- Fixed root of a drone's left front arm: it joins the frame's side rail to the arm's folding hinge.
- Rail: 41.3 mm square aluminium tube with a 25 mm cable hole in its outer face. The arm leaves that face level, 36° forward of square.
- Hinge: its shoulder stands 150.6 mm from the rail's face, along the arm's axis. Behind the shoulder is a plug 35.1 mm square and 37 mm long, its corners turned to 44 mm diameter. It has M5 threads in top and bottom, 8 and 24 mm from the shoulder.
- Load: 250 N of lift, 418 mm beyond the shoulder.
- Two 5.5 mm power wires and a 3.5 mm signal lead pass inside.
- Works in spray; 200 a year.

Bending is greatest at the rail: 250 N x (418 + 150.6) mm = 142 N m. A 41.3 mm square 6061-T6 tube matches the rail's height, so the mitred end can be welded all round. With a 3.5 mm wall it has 6,150 mm³ and sees 23 MPa, which suits metal softened by welding.

The wall also leaves stock for the hinge's seat. As bought, the tube is 34.3 mm inside, too tight for the plug. The mouth is milled to 35.2 mm square and 38 mm deep, which leaves 3 mm of wall and 0.1 mm of play. This is done after welding, so that distortion does not tilt the arm. Corners of 4.8 mm radius admit a stout cutter and still clear the plug's turned corners.

Two 5.5 mm holes, drilled through top and bottom, take the four M5 screws.

CAD program (OpenSCAD, mm):

```openscad
// Front stub. x runs out along the arm's axis from the hinge's fold, which lies 28 mm beyond the shoulder.

$fn = 96;
eps = 0.01;

CLEAR_5 = 5.5;

ROTOR_X = 620;
SWEEP = 36;  // front arm, from square to the rail
REACH = 390;  // fold to rotor
BOX = 41.275;
STUB_WALL = 3.5;
BOX_R = 1;
RAIL_OUT = 160;
STUB_END = -28;  // from the fold
// the mouth is milled to size after welding
STUB_SEAT = 35.2;
STUB_SEAT_L = 38;
STUB_SEAT_R = 4.8;
STUB_ROOT = REACH - (ROTOR_X - RAIL_OUT) / cos(SWEEP);
ROOT_SCREWS = [-36, -52];

module rounded_square(size, r) {
    offset(r = r) square(size - 2 * r, center = true);
}

// Extrudes a profile in y and z along x, from x on.
module along_x(x, length) {
    translate([x, 0, 0])
        rotate([90, 0, 90])
            linear_extrude(height = length)
                children();
}

module box_tube(x, length, wall) {
    along_x(x, length)
        difference() {
            rounded_square(BOX, BOX_R);
            square(BOX - 2 * wall, center = true);
        }
}

difference() {
    box_tube(STUB_ROOT - BOX, STUB_END - STUB_ROOT + BOX, STUB_WALL);

    // root screws, through both walls
    for (x = ROOT_SCREWS)
        translate([x, 0, 0])
            cylinder(d = CLEAR_5, h = BOX + 2, center = true);

    // mitre at the root
    translate([STUB_ROOT, 0, 0])
        rotate([0, 0, SWEEP])
            translate([-2 * BOX, -2 * BOX, -BOX])
                cube([2 * BOX, 4 * BOX, 2 * BOX]);

    // seat in the mouth
    along_x(STUB_END - STUB_SEAT_L, STUB_SEAT_L + eps)
        rounded_square(STUB_SEAT, STUB_SEAT_R);
}
```
